- Lower half of a toy's head, which holds the solar panel and tilts on the neck.
- Datum: rear edge, on the seam with the frame above; x forward, z up.
- Frame: D-shaped, 50.5 × 33.5, with 1.5 mm pegs, 2.2 long, at (3.8, ±11), (10.5, ±14.4) and (46.2, ±6.4). Its underside has notches 1.3 deep for ribs round the board: at x 20.8 to 33.2, out to y ±14.0, and across the middle, from y -5.4 to 5.4, out to x 44.6.
- Panel board: x 10.6 to 43.0, 24.8 wide, underside at z -0.2. It rests on two 2 mm foam pads at x 33 to 42, y ±(4.6 to 10.8).
- Two springs soldered under the board's rear edge, 3.5 × 7.6, along x at y ±6.3, z -1.95, front end at x 12.05. Wires of 1.2 mm reach them at x 6 to 8.5, each with a bare end of 0.3 that is pinched between the turns.
- Neck: a snap fork, 3.8 wide, with a 3 mm eye and two flats 2.75 mm apart. It comes from below and a little behind, at 68° to the seam when the head is at rest, and its flats lie along that line. The head, 8 g in all, should nearly balance there and click every 30°.
- Closed by a child's fingers. 200,000 a year.

A dish with a hinge bar in its underside suits ABS moulding, if the steel can reach all round the bar.

The bar crosses a channel in the middle of the underside, at x 25, half the head's length, so the head nearly balances. It has twelve facets for the 30° clicks and measures 2.9 mm across flats, so the fork grips it by 0.15 mm. Two cheeks, 4.1 mm apart, guide the 3.8 mm fork. The channel's roof is open over the bar, and a tongue of the mould forms its top there, without slides.

The dish is 5.6 mm deep at the rear for springs and bar, and 3.4 under the nose, where its 1.2 mm floor meets the foam pads. Ribs beside and ahead of the board locate it. End walls hold each spring in an 8.1 mm seat, so a pull on the wire doesn't reach the solder. The six peg holes are fluted and 0.04 mm tight.

The model, in build123d:

```python
"""Head tray."""

import functools
import math
from build123d import *

WALL, RIB = 1.2, 1.0
DRAFT, RIB_DRAFT = 1.0, 0.6
PIN_D = 3.0  # the head bar, across its corners
GRIP = 0.06
CRUSH_W = 0.2
FLUTE_DEPTH = 0.15
PLAY = 0.1  # round a part that only lies in its seat
PEG_D, PEG_L, PEG_BOSS_D, PEG_GRIP = 1.5, 2.2, 3.7, 0.04  # the frame's pegs, which close the head under a child's fingers
LEAD_IN = 0.3
OVER = 0.5  # by how much a cut or a joined feature runs past a face
NECK_RISE = -2  # against the body
HEAD_TILT = 25  # nose down, against the body
LUG_Y = (2.05, 3.3)
NECK_ANGLE = 45
BAR_FACETS = 12  # the head is balanced on its bar, which lies between two flats in the fork
HEAD_L, HEAD_W, HEAD_CORNER_R, NOSE_R, CHEEK_R = 50.5, 33.5, 9.0, 19.5, 12.0
WIRE_SLOT_X = (6.0, 8.5)
WIRE_SLOT_Y = 4.2
WIRE_SLOT_R = 0.6
HEAD_PEGS = [(3.8, 11.0), (10.5, 14.4), (46.2, 6.4)]
TRAY_DEPTH, CHIN_DEPTH, TRAY_STEP_X, TRAY_STEP_R, TRAY_LEAN, TRAY_EDGE_R = 5.6, 3.4, (24.5, 32.5), 15, 14, 2.5
CHANNEL_HALF, CHANNEL_Z, CHANNEL_DRAFT = 2.7, -1.4, 2
CHANNEL_HOLES, CHANNEL_HOLE_HALF = [(1.8, 9.5), (12.9, 19.3), (30.6, 41.5)], 2.4
BAR_X, BAR_Z, BAR_WINDOW_L, BAR_CHEEK_L = 25.0, -4.1, 8.2, 4.0
TRAY_SLOTS = [((21.8, 44.4), (4.1, 6.0)), ((21.8, 44.0), (7.0, 9.9))]
RECESS_X, RECESS_Y, RECESS_Z, RECESS_HOLE_Y = (17.0, 20.6), (4.1, 13.0), -3.0, (10.7, 12.7)
BOARD_RIB_X = (21.0, 33.0)
NOSE_RIB_HALF = 5.2
BOARD_RIB_T = 1.3
BOARD_RIB_H = 1.1
BOARD_X = (10.6, 43.0)
BOARD_W = 24.8
BOARD_Z = -0.2
SPRING_D = 3.5
SPRING_WIRE = 0.5
SPRING_SEAT_D, SPRING_SEAT_L = SPRING_D + 2 * PLAY, 8.1  # a spring drops in free, and has room to grow by the wire
HEAD_LEG_X = 11.8
HEAD_SPRING_Y = 6.3
HEAD_SPRING_Z = BOARD_Z - SPRING_D / 2
HEAD_SADDLES = [(0.0, 5.5), (10.9, 13.2)]


def pad(x, y, radius=0.0, shape=Rectangle):
    """A rectangle or slot from x[0] to x[1]: one across the middle if y is a half width, a left and a right one if y is (from, to)."""
    width, places = (y[1] - y[0], (sum(y) / 2, -sum(y) / 2)) if isinstance(y, tuple) else (2 * y, (0,))
    with BuildSketch() as sketch:
        with Locations(*[(sum(x) / 2, at) for at in places]):
            shape(x[1] - x[0], width)
        if radius:
            fillet(sketch.vertices(), radius)
    return sketch.sketch


def mirrored(places):
    return sorted({(x, side * y) for x, y in places for side in (1, -1)})


def discs(places, diameter):
    """Circles at these places and at their mirror images."""
    with BuildSketch() as sketch:
        with Locations(*mirrored(places)):
            Circle(diameter / 2)
    return sketch.sketch


def sockets(places, pin, grip=GRIP, land=CRUSH_W, depth=FLUTE_DEPTH):
    """Tight bores, fluted so that only four ribs are left to crush and the wall round them isn't strained."""
    bore = (pin - grip) / 2
    ends = [Vector(bore, 0).rotate(Axis.Z, side * (45 - math.degrees(land / 2 / bore))) for side in (-1, 1)]
    with BuildSketch() as flute:
        with BuildLine():
            ThreePointArc(ends[0], (bore + depth, 0), ends[1])
            Line(ends[1], ends[0])
        make_face()
    with BuildSketch() as sketch:
        add(discs(places, 2 * bore))
        with Locations(*mirrored(places)), PolarLocations(0, 4):
            add(flute.sketch)
    return sketch.sketch


def drafted(sketch, z0, z1, mode=Mode.ADD, draft=DRAFT):
    """Extrudes the sketch from z0 to z1, narrowing on the way."""
    prism = extrude(sketch, amount=abs(z1 - z0), taper=draft, mode=Mode.PRIVATE)
    add(Pos(0, 0, z0) * (prism if z1 > z0 else prism.mirror(Plane.XY)), mode=mode)


def around(middle, length):
    return middle - length / 2, middle + length / 2


def inset(span, by):
    return span[0] + by, span[1] - by


def rods(x, y, z, diameter, mode=Mode.ADD):
    """Cylinders along x, at +y and -y."""
    with Locations(*sorted({(sum(x) / 2, side * y, z) for side in (1, -1)})):
        Cylinder(diameter / 2, x[1] - x[0], rotation=(0, 90, 0), mode=mode)


def peg_holes(places):
    drafted(sockets(places, PEG_D, PEG_GRIP), 0, -PEG_L - PLAY, draft=0)


def spring_lead_ins(x, y, z, side):
    """Ramps at both ends of a pair of spring seats, from their rim at z upward (side 1) or downward (-1)."""
    drafted(pad(inset(x, -LEAD_IN), around(y, SPRING_D)), z, z + side * 2 * LEAD_IN, draft=30)


HEAD_SPRING_SPAN = (HEAD_LEG_X + SPRING_WIRE - SPRING_SEAT_L, HEAD_LEG_X + SPRING_WIRE)
BROW_PEG, NOSE_PEG = HEAD_PEGS[0], HEAD_PEGS[-1]
NOSE_TIE_Y = (NOSE_PEG[1] - RIB, NOSE_PEG[1] + PEG_BOSS_D / 2)  # joins the nose's bosses to the wall beside them, so that no fin of steel stands between


def head_outline(by=0.0):
    """The D-shaped outline of the head, set in by so much."""
    half, nose, cheek, corner = HEAD_W / 2 - by, NOSE_R - by, CHEEK_R - by, HEAD_CORNER_R - by
    turn = math.asin((half - cheek) / (nose - cheek))
    centre = HEAD_L - NOSE_R
    straight, blend = centre + (nose - cheek) * math.cos(turn), (centre + nose * math.cos(turn), nose * math.sin(turn))
    with BuildSketch() as outline:
        with BuildLine():
            Line((by, half - corner), (by, corner - half))
            RadiusArc((by, corner - half), (by + corner, -half), -corner)
            Line((by + corner, -half), (straight, -half))
            RadiusArc((straight, -half), (blend[0], -blend[1]), -cheek)
            RadiusArc((blend[0], -blend[1]), blend, -nose)
            RadiusArc(blend, (straight, half), -cheek)
            Line((straight, half), (by + corner, half))
            RadiusArc((by + corner, half), (by, half - corner), -corner)
        make_face()
    return outline.sketch


def wire_slots(wider=0.0):
    return pad(inset(WIRE_SLOT_X, -wider), (WIRE_SLOT_Y - wider, HEAD_W), WIRE_SLOT_R + wider)


def board_ribs(inward=0.0, wider=0.0):
    """The ribs beside and ahead of the panel, or, grown by so much, their notches in the frame."""
    side, nose = BOARD_W / 2 + PLAY, BOARD_X[1] + PLAY
    return pad(inset(BOARD_RIB_X, -wider), (side - inward, side + BOARD_RIB_T + wider)) + pad((nose - 2 * inward, nose + BOARD_RIB_T + wider), NOSE_RIB_HALF + wider)


TRAY_X = (-2 * OVER, HEAD_L + 2 * OVER)
BAR_TURN = (NECK_RISE + NECK_ANGLE + HEAD_TILT) % (360 / BAR_FACETS) - 180 / BAR_FACETS


def head_bar():
    """The faceted bar that the head tilts on, turned so that two facets lie square on the fork's flats."""
    with BuildPart() as part:
        with BuildSketch(Plane.XZ):
            with Locations((BAR_X, BAR_Z)):
                RegularPolygon(PIN_D / 2, BAR_FACETS, rotation=BAR_TURN)
        extrude(amount=CHANNEL_HALF + OVER, both=True)
    return part.part


def tray_hull(wall):
    """The tray's dish, deep at the rear and shallow under the nose, or the room inside its wall."""
    deep, chin = wall - TRAY_DEPTH, wall - CHIN_DEPTH
    with BuildPart() as part:
        drafted(head_outline(wall), 0, -TRAY_DEPTH - OVER, draft=TRAY_LEAN)
        with BuildSketch(Plane.XZ) as side:
            Polygon((TRAY_X[0], OVER), (TRAY_X[0], deep), (TRAY_STEP_X[0], deep), (TRAY_STEP_X[1], chin), (TRAY_X[1], chin), (TRAY_X[1], OVER), align=None)
            fillet(side.vertices().filter_by(lambda v: 0 < v.X < HEAD_L), TRAY_STEP_R)
        extrude(amount=HEAD_W, both=True, mode=Mode.INTERSECT)
        floor = [f for f in part.faces() if f.normal_at().Z < -0.8]
        fillet([e for f in floor for e in f.edges() if sum(e in g.edges() for g in floor) == 1], TRAY_EDGE_R - wall)
    return part.part


@functools.cache
def tray_skin():
    cheeks = pad(around(BAR_X, BAR_CHEEK_L), (LUG_Y[0], CHANNEL_HALF + RIB))
    with BuildPart() as part:
        add(tray_hull(0))
        with BuildPart(mode=Mode.SUBTRACT):  # the neck's channel, narrowed by two cheeks at the bar
            drafted(pad(TRAY_X, CHANNEL_HALF), -TRAY_DEPTH - OVER, CHANNEL_Z, draft=CHANNEL_DRAFT)
            drafted(cheeks, BAR_Z, -TRAY_DEPTH - OVER, Mode.SUBTRACT)
            drafted(cheeks, BAR_Z, 0, Mode.SUBTRACT, 0)
        add(head_bar())
        with BuildPart():
            drafted(board_ribs(), -TRAY_DEPTH, BOARD_RIB_H, draft=RIB_DRAFT)
            split(bisect_by=Plane.XY)
    return part.part


@functools.cache
def tray_room():
    with BuildPart() as part:
        add(tray_hull(WALL))
        drafted(pad(TRAY_X, CHANNEL_HALF + RIB + PLAY), -TRAY_DEPTH, BOARD_Z - PLAY, Mode.SUBTRACT, CHANNEL_DRAFT)
        drafted(pad(inset(RECESS_X, -RIB), (CHANNEL_HALF, HEAD_W / 2)), -TRAY_DEPTH, RECESS_Z + RIB, Mode.SUBTRACT)
        drafted(board_ribs(), -TRAY_DEPTH, OVER, Mode.SUBTRACT, RIB_DRAFT)
        drafted(discs(HEAD_PEGS, PEG_BOSS_D) + pad((NOSE_PEG[0], HEAD_L), NOSE_TIE_Y), -TRAY_DEPTH, OVER, Mode.SUBTRACT)
        for x, reach in zip(HEAD_SADDLES, (BROW_PEG[1], HEAD_SPRING_Y + SPRING_D / 2 + WALL)):  # the rear ones run into the brow's bosses
            drafted(pad(x, (CHANNEL_HALF, reach)), -TRAY_DEPTH, HEAD_SPRING_Z, Mode.SUBTRACT)
        for x in HEAD_SPRING_SPAN:  # end walls, which keep a pull on the wire off the solder
            drafted(pad(around(x, 2 * WALL), around(HEAD_SPRING_Y, SPRING_D)), -TRAY_DEPTH, BOARD_Z - OVER, Mode.SUBTRACT)
        drafted(pad(HEAD_SPRING_SPAN, around(HEAD_SPRING_Y, SPRING_SEAT_D)), HEAD_SPRING_Z, 0, draft=0)
        rods(HEAD_SPRING_SPAN, HEAD_SPRING_Y, HEAD_SPRING_Z, SPRING_SEAT_D)
        spring_lead_ins(HEAD_SPRING_SPAN, HEAD_SPRING_Y, BOARD_Z - OVER, -1)
        peg_holes(HEAD_PEGS)
        with BuildPart():  # open over the bar, down to its two outermost corners
            drafted(pad(around(BAR_X, BAR_CHEEK_L - 2 * PLAY), LUG_Y[0] + PLAY), 0, BAR_Z - OVER)
            split(bisect_by=Plane(Pos(BAR_X, 0, BAR_Z) * Rot(0, -BAR_TURN, 0)))
            add(head_bar(), mode=Mode.SUBTRACT)
    return part.part


@functools.cache
def tray_windows():
    below, above_floor = -TRAY_DEPTH - OVER, WALL - CHIN_DEPTH + OVER
    window, cheek = around(BAR_X, BAR_WINDOW_L), inset(around(BAR_X, BAR_CHEEK_L), LEAD_IN)
    with BuildPart() as part:
        for x in CHANNEL_HOLES:
            drafted(pad(x, CHANNEL_HOLE_HALF, shape=SlotOverall), CHANNEL_Z - PLAY, 0)
        for x in ((window[0], cheek[0]), (cheek[1], window[1])):
            drafted(pad(x, LUG_Y[0] + PLAY), CHANNEL_Z - PLAY, 0)
        for x, y in TRAY_SLOTS:
            drafted(pad(x, y, shape=SlotOverall), below, above_floor)
        drafted(pad(RECESS_X, RECESS_Y), below, RECESS_Z)
        drafted(pad(inset(RECESS_X, LEAD_IN), RECESS_HOLE_Y), RECESS_Z, above_floor)
        drafted(wire_slots(PLAY), below, OVER)
    return part.part


with BuildPart() as part:
    add(tray_skin())
    add(tray_room(), mode=Mode.SUBTRACT)
    add(tray_windows(), mode=Mode.SUBTRACT)

result = part.part
```
